A take-out robot's saddle runs along this beam, which lies on a pedestal. Measured from the beam's top face over the middle of the pedestal's foot, the pedestal offers M12 threads 40 mm either side of the centre line, at 160 mm toward the root and at 170, 500 and 830 mm toward the free end. Two rails 1,960 mm long and 156 mm apart, centred 665 mm toward the free end, take M6 screws every 60 mm and lie on separate steel bars 5 mm thick; end stops face the saddle at 1,637 mm toward the free end and 313 mm toward the root, each 20 mm thick with two M8 screws 44 mm apart, 10 mm behind its face. On M5 screws 33 mm from the centre line the top carries a 580 mm cam, centred 1,145 mm toward the free end, that shows a sensor on the saddle when the arms are clear of the press, and on the other side of the line two 70 mm limit cams, centred 1,370 mm toward the free end and 204 mm toward the root. It also takes two M12 eyebolts for craning, two M12 screws that pen the saddle in for transport, and two M5 screws for a plastic cap over the free end. A cable tray, a switch cabinet and an earth screw go on the side nearer the long cam. At worst 1.25 kN stands 577 mm beyond the last pedestal bolts and twists the beam with 620 N m, in a dusty moulding hall; 400 are needed a year.

Twist governs, so the section must be closed. I take S235 box tube, 200 x 100 x 8 mm, sawn to 2,030 mm so that both stops stand fully on it. Its torsion constant is about 17.6 million mm⁴, so 620 N m over 577 mm turns it 0.25 mrad. Bending stays under 10 MPa even across the bolt holes.

The rail bars are welded on first and the holes are machined afterwards, so welding can't shift the pattern. The rail threads run through bar and wall, 13 mm in all.

The pedestal bolts clamp only the lower wall, through 13.5 mm holes. Above each is a 22 mm hole that lets the screw and key in; clamping through both walls would squeeze the tube. Five 6.6 mm holes on the centre line hold the beam for milling and hang it for painting. Threads in one side take the cable tray, the switch cabinet and an earth screw.

CAD program (build123d, mm):

```python
"""Traverse beam."""

from build123d import *

CLEAR = {3: 3.4, 4: 4.5, 5: 5.5, 6: 6.6, 8: 9, 10: 11, 12: 13.5, 16: 18}
RAIL_PITCH = 60
BEAM_BOLT_ROWS = (-830, -500, -170, 160)  # M12
BEAM_BOLTS = [(x, y) for x in (-40, 40) for y in BEAM_BOLT_ROWS]
BEAM_W, BEAM_H, BEAM_WALL, BEAM_R, BEAM_FRONT, BEAM_REAR = 200, 100, 8, 12, -1690, 340
SADDLE_Y = -262
TRAVERSE_GAUGE, TRAVERSE_RAIL_L, TRAVERSE_RAIL_Y = 156, 1960, -665
STOP_FACES = (-1637, 313)
STOP_T = 20
STOP_SCREWS = [(-22, -STOP_T / 2), (22, -STOP_T / 2)]
CAM_X = 39
ZONE_CAM_AT, ZONE_CAM_L = (CAM_X, -1145), 580  # lies under its sensor for as long as the arms are clear of the press
LIMIT_CAMS, LIMIT_CAM_L = [(-CAM_X, -1370), (-CAM_X, 204)], 70  # each lies under the limit sensor through the whole overrun
EYEBOLTS, TRANSPORT_LOCKS = [(-CAM_X, -1250), (-CAM_X, 60)], [(-CAM_X, SADDLE_Y + y) for y in (-175, 175)]  # M12, for craning only; two screws pen the saddle in
CAP_LAP = 22
CAP_SCREW = 10
TRAVERSE_CAP_SCREWS = (-60, 60)
FIXTURE_HOLES = [(0, y) for y in range(-1530, 200, 420)]  # hold the beam for milling, and hang it for painting
TRAVERSE_TRAY_SCREWS = [(y, -60) for y in range(-1600, -800, 197)]
BEAM_EARTH_AT = (-40, -50)  # inside the cabinet
CABINET_AT = (100, -123)
CABINET_SCREWS, CABINET_COVER_SCREWS = ([(x, y) for x in (-200, 200) for y in ys] for ys in ((45, 85), (-103, 103)))
WAYS = {"+x": (1, 0, 0), "-x": (-1, 0, 0), "+y": (0, 1, 0), "-y": (0, -1, 0), "+z": (0, 0, 1), "-z": (0, 0, -1)}
HANGING = (Align.CENTER, Align.CENTER, Align.MAX)
CUT = Mode.SUBTRACT


def frame(origin, z, x=None):
    z = WAYS.get(z, z)
    return Plane(origin, WAYS.get(x, x) or ((0, 1, 0) if abs(z[0]) > 0.5 else (1, 0, 0)), z).location


def on(way, level, spots):
    """Places on the face that looks this way at that level; spots are in the other two axes."""
    k = "xyz".index(way[1])
    return [frame((*spot[:k], level, *spot[k:]), way) for spot in spots]


def shifted(spots, by):
    return [(a + by[0], b + by[1]) for a, b in spots]


def rail_holes(length, middle=0):
    count = int((length - 30) // RAIL_PITCH) + 1
    return [middle + (k - (count - 1) / 2) * RAIL_PITCH for k in range(count)]


def cam_screws(length):
    """They lie beside the sensor's track."""
    return [(-6, y) for y in (10 - length / 2, *[0] * (length > 300), length / 2 - 10)]


def limit_cam_screws():
    return [(x - across, y + along) for x, y in LIMIT_CAMS for across, along in cam_screws(LIMIT_CAM_L)]


def across_y(y):
    """The sketch plane at y with x to the right and z up; it extrudes toward -y."""
    return Plane.XZ.offset(-y)


def drill(places, d, depth):
    with Locations(*places):
        Cylinder(d / 2, depth, align=HANGING, mode=CUT)


def traverse_rail_screws():
    return [(side * TRAVERSE_GAUGE / 2, y) for side in (-1, 1) for y in rail_holes(TRAVERSE_RAIL_L, TRAVERSE_RAIL_Y)]


def traverse_stop_screws():
    return [(x, face + side * y) for side, face in zip((1, -1), STOP_FACES) for x, y in STOP_SCREWS]


def traverse_cap_screws():
    return [(x, BEAM_FRONT + CAP_LAP - CAP_SCREW) for x in TRAVERSE_CAP_SCREWS]


with BuildPart() as beam:
    with BuildSketch(across_y(BEAM_REAR)):
        with Locations((0, -BEAM_H / 2)):
            RectangleRounded(BEAM_W, BEAM_H, BEAM_R)
            RectangleRounded(BEAM_W - 2 * BEAM_WALL, BEAM_H - 2 * BEAM_WALL, BEAM_R - BEAM_WALL, mode=CUT)
    extrude(amount=BEAM_REAR - BEAM_FRONT)
    drill(on("+z", 0, traverse_rail_screws()), 6, BEAM_WALL)
    drill(on("+z", 0, traverse_stop_screws()), 8, BEAM_WALL)
    drill(on("+z", 0, limit_cam_screws() + shifted(cam_screws(ZONE_CAM_L), ZONE_CAM_AT) + traverse_cap_screws()), 5, BEAM_WALL)
    drill(on("+z", 0, EYEBOLTS + TRANSPORT_LOCKS), 12, BEAM_WALL)
    drill(on("+z", 0, BEAM_BOLTS), 22, BEAM_WALL)  # the way in for the bolts below
    drill(on("+z", 0, FIXTURE_HOLES), CLEAR[6], BEAM_H)
    drill(on("-z", -BEAM_H, BEAM_BOLTS), CLEAR[12], BEAM_WALL)
    drill(on("+x", BEAM_W / 2, TRAVERSE_TRAY_SCREWS + shifted(CABINET_SCREWS, CABINET_AT)), 5, BEAM_WALL)
    drill(on("+x", BEAM_W / 2, [BEAM_EARTH_AT]), 4, BEAM_WALL)

result = beam.part
```
